Please design the piece that ends each leg of a floor-standing gantry and carries its top frame. The leg is a square steel tube, 100 mm wide with a 4 mm wall and 8 mm corner radii. On top comes a flat pad of the frame with four M12 threads on a 124 mm square, centred on the leg's axis. The threads open downward, and the frame must come off again for transport.

Each leg carries up to 2 kN. When the carriage makes an emergency stop, 350 N acts sideways at the joint, 1.4 m above the floor; take the foot as hinged. The machine stands indoors. We need 240 a year.

The sideways force gives 350 N x 1.4 m = 490 N m at the joint. Over the 124 mm between bolt rows, that is 4 kN a row, or 2 kN a screw, which is little for an M12.

A flat plate does the job: S235, 160 x 160 x 15 mm, laser-cut, welded to the tube and powder coated with it. Four 13.5 mm holes match the pad. They are drilled in a jig, so that every frame fits every leg.

The holes lie outside the tube, so the screws go in from below. An 18 mm head clears the tube's corner by 11 mm, which leaves room for the weld. The bolt rows are 12 mm beyond the tube's faces. Bending there is 4,000 x 12 / (160 x 15² / 6) = 8 MPa, so the joint stays flat.

The model, in CadQuery:

```python
"""Leg head."""

import cadquery as cq

SIDES = (-1, 1)
CLEAR = {3: 3.4, 4: 4.5, 5: 5.5, 6: 6.6, 8: 9, 10: 11, 12: 13.5}


def corners(a, b):
    return [(i * a / 2, j * b / 2) for i in SIDES for j in SIDES]


PLATE, PLATE_T, PLATE_HOLES = 160, 15, corners(124, 124)

plate = (
    cq.Workplane("XY")
    .box(PLATE, PLATE, PLATE_T, centered=(True, True, False))
    .edges("|Z")
    .fillet(6)
    .faces(">Z")
    .workplane(origin=(0, 0, PLATE_T))
    .pushPoints(PLATE_HOLES)
    .hole(CLEAR[12])
)

result = plate
```
